In each pole of a 250 A switch, this contact joins a swinging blade to the upper end of a fuse. Datum: centre of its underside, y toward the blade, z up.
- M6 screws at y = ±8; nuts and screw ends reach z = 9.9.
- A copper bar beneath, 4 thick and 18 wide at the middle, shares the current.
- Blade: 3 thick, turning on an M6 screw at y = 15, z = 33. An 18 mm washer presses each side with 400 N.
- Fuse: 135 long, blades 6 x 20, pushed in toward −z. Contact centred at y = −15, blade's lower edge at z = 31, fuse's end no further than y = −3.
- A ring of 2.8 wire squeezes the fuse contact at z = 35.5. It crosses the sides at x = ±8.3, y = −20.6, z = 15.4.
- An earthed 14 mm shaft lies at y = 42, z = −2: keep 8 clear.
- 30,000 a year.

Hinge and fuse clip share one piece of copper, which saves a bolted joint in the current's path. I form it from 2.5 mm strip in a progressive die and tin it.

The foot narrows to 18 mm between the two pairs of leaves. With the bar below, that gives 18 x 6.5 = 117 mm², or 2.1 A/mm². All leaves are 20 mm wide. They rise beside the nuts, then slope inward above them.

The hinge cheeks stand 3 mm apart and end in round pads of 20 mm, which back the whole washer. The clip narrows to 4.9 mm, so a 6 mm fuse blade always spreads it, and a 10° flare leads the blade in. One leaf has a lanced ledge that sets the fuse's depth, and a bent tab that stops its end.

Eyes of 4 mm let the wire ring through, and small countersinks seat its ends. The post ends at y = 25, 10 mm from the shaft.

CAD program (build123d, mm):

```python
"""Middle post."""

from collections import namedtuple
from math import cos, radians, sin, tan
from build123d import *

M6_FIT = 6.2
POST_SCREW_PITCH = 16
POST_T, POST_R, POST_W, LEAF_W, FLARE_R = 2.5, 2.5, 28, 20, 6
SHOULDER_Z, SHOULDER_ANGLE, HINGE_H = 10.5, 42, 33
NECK_W = POST_W - 2 * (POST_T + POST_R)
BLADE_T = 3
Leaves = namedtuple("Leaves", "root_gap throat_gap throat_z flare_l flare_angle")
HINGE = Leaves(BLADE_T, BLADE_T, HINGE_H, 0, 0)
CLIP = Leaves(5.8, 4.9, 41, 10.5, 10)  # NH1 fuse, IEC 60269-2: blades 6 x 20, 135 over both, 18 in each clip
LEDGE_W, LEDGE_L, LEDGE_Z = 5, 5, 29.5  # lanced across the slot: it seats the fuse's blade level with the clip's top
END_STOP_Z, END_STOP_W, END_STOP_L, END_STOP_R = 35, 8, 3, 2  # bent across the clip's far end: it stops the fuse's end
CLIP_OFFSET = 15  # of hinge and clip, on the middle post
SEAT_HOLE, SEAT_D, SEAT_Z = 2, 3.7, 35.5  # countersunk seats for the ring's ends
EYE_D, EYE_X, EYE_Y = 4, 8.3, -5.6  # the ring is threaded through both shoulders, and swung up into its seats
UP = (Align.CENTER, Align.CENTER, Align.MIN)
DOWN = (Align.CENTER, Align.CENTER, Align.MAX)
MIDDLE_FOOT = Rectangle(NECK_W, 2 * CLIP_OFFSET)


def leaf_line(form):
    """Corners (x, z) of a leaf's middle line: foot, wall, shoulder, contact face and flare."""
    wall, root, throat, flare = (POST_W - POST_T) / 2, (form.root_gap + POST_T) / 2, (form.throat_gap + POST_T) / 2, radians(form.flare_angle)
    line = [(0, POST_T / 2), (wall, POST_T / 2), (wall, SHOULDER_Z), (root, SHOULDER_Z + (wall - root) / tan(radians(SHOULDER_ANGLE))), (throat, form.throat_z)]
    return line + [(throat + form.flare_l * sin(flare), form.throat_z + form.flare_l * cos(flare))] if form.flare_l else line


def on_leaf(form, height):
    """On the outer face of the right leaf: x runs down the leaf, y along the pole, z outward."""
    root, throat = (Vector(x, 0, z) for x, z in leaf_line(form)[3:5])
    along = (throat - root).normalized()
    out = along.rotate(Axis.Y, 90)
    return Plane(throat - (form.throat_z - height) * along + POST_T / 2 * out, x_dir=-along, z_dir=out)


def leaf(form):
    with BuildPart() as strip:
        with BuildSketch(Plane.XZ):
            with BuildLine():
                FilletPolyline(leaf_line(form), radius=POST_R + POST_T / 2)
            trace(line_width=POST_T)
        extrude(amount=LEAF_W / 2, both=True)
    return strip.part


def sprung_leaves(form):
    """Two flared leaves, with the eyes and seats of a ring spring."""
    with BuildPart() as leaves:
        add(leaf(form))
        tip = leaves.faces().sort_by(Axis.Z)[-1]
        fillet(tip.edges().sort_by(SortBy.LENGTH)[:2], FLARE_R)
        with Locations(on_leaf(form, SEAT_Z)):
            CounterSinkHole(SEAT_HOLE / 2, SEAT_D / 2, POST_T + 1, 90)
        eye_z = SHOULDER_Z + ((POST_W - POST_T) / 2 - EYE_X) / tan(radians(SHOULDER_ANGLE))
        with Locations(Pos(EYE_X, EYE_Y, eye_z) * Rot(0, 90 - SHOULDER_ANGLE, 0)):
            Cylinder(EYE_D / 2, 2 * POST_T, mode=Mode.SUBTRACT)
        mirror(about=Plane.YZ)
    return leaves.part


def clip_leaves():
    """The fuse lies toward -y; the right leaf carries its ledge and its end stop."""
    with BuildPart() as leaves:
        add(sprung_leaves(CLIP))
        with Locations(on_leaf(CLIP, LEDGE_Z)):
            Box(LEDGE_L, LEDGE_W, POST_T, align=(Align.MIN, Align.CENTER, Align.MAX), mode=Mode.SUBTRACT)
            Box(POST_T, LEDGE_W, LEDGE_L + POST_T / 2, align=DOWN)
        with BuildSketch(on_leaf(CLIP, END_STOP_Z) * Plane.YZ.location):
            with Locations((LEAF_W / 2, -POST_T - END_STOP_R)):
                Circle(END_STOP_R + POST_T)
                Circle(END_STOP_R, mode=Mode.SUBTRACT)
                Rectangle(LEAF_W, LEAF_W, align=Align.MIN, mode=Mode.INTERSECT)
                with Locations((END_STOP_R, 0)):
                    Rectangle(POST_T, END_STOP_L, align=(Align.MIN, Align.MAX))
        extrude(amount=END_STOP_W / 2, both=True)
    return leaves.part


def hinge_leaves():
    with BuildPart() as leaves:
        add(leaf(HINGE))
        with Locations(Pos(BLADE_T / 2, 0, HINGE_H) * Rot(0, 90, 0)):
            Cylinder(LEAF_W / 2, POST_T, align=UP)
            Cylinder(M6_FIT / 2, POST_T, align=UP, mode=Mode.SUBTRACT)
        mirror(about=Plane.YZ)
    return leaves.part


def contact_post(foot, *leaves):
    with BuildPart() as body:
        extrude(foot, POST_T)
        add(leaves)
        with GridLocations(0, POST_SCREW_PITCH, 1, 2):
            Cylinder(M6_FIT / 2, POST_T, align=UP, mode=Mode.SUBTRACT)
    return body.part


result = contact_post(MIDDLE_FOOT, Pos(0, CLIP_OFFSET) * hinge_leaves(), Pos(0, -CLIP_OFFSET) * clip_leaves())
```
